A kiosk has a recess for children's hands, lined in 1 mm steel. Its plastic front panel has screws at the top only, so the lining needs a face to which the rest of the panel can be bonded. Design that face.

Datum: middle of the recess, underside of the torso's floor. The recess is 230 mm wide inside and reaches height 183, with 22 mm upper corners. The lining's side walls and roof end in one upright plane, 1 mm behind the panel, and its floor's top lies at 3 mm.

Panel and lining are drawn out forward as one through a frame opening 264 mm wide and 232 mm high, with 3 mm corners. The bond takes the pull of drawing it out, and children pressing on the panel. Indoors, 1,000 a year.

This is a flat ring with an open foot, laser-cut from 1 mm DC01 steel. That fills the space between lining and panel exactly, and steel can be welded to the lining's front edges and coated with it.

The inner edge follows the recess, so nothing stands into the hands' way. The outside is 260 mm wide, which leaves 2 mm on each side when the unit slides through the frame. The top is at 200 mm, well under the opening's 232. That gives a band 15 mm wide at the sides and 17 mm at the top, about 10,000 mm² for the bond. The upper corners are rounded to 10 mm. The legs stand at 3 mm, on the level of the lining's floor.

CAD program (build123d, mm):

```python
"""Liner rim, drawn lying flat: y is the height above the underside of the torso's floor, and z runs forward from the lining's front edges to the panel."""

from build123d import *

LIGHT = 1
THICK = 2
RECESS_W = 230
RECESS_H = 183
RECESS_R = 22
LINER_W = 260
LINER_RIM_H = 200


def arch(width, bottom, top, r):
    """A rectangle whose upper corners are round."""
    with BuildSketch() as outline:
        with Locations((0, (bottom + top) / 2)):
            Rectangle(width, top - bottom)
        fillet(outline.vertices().group_by(Axis.Y)[-1], r)
    return outline.sketch


def window(plane, outline, depth=4):
    extrude(plane * outline, amount=depth, both=True, mode=Mode.SUBTRACT)


def recess_outline():
    return arch(RECESS_W, -1, RECESS_H, RECESS_R)


with BuildPart() as rim:
    extrude(arch(LINER_W, THICK + LIGHT, LINER_RIM_H, 10), amount=LIGHT)
    window(Plane.XY, recess_outline())

result = rim.part
```
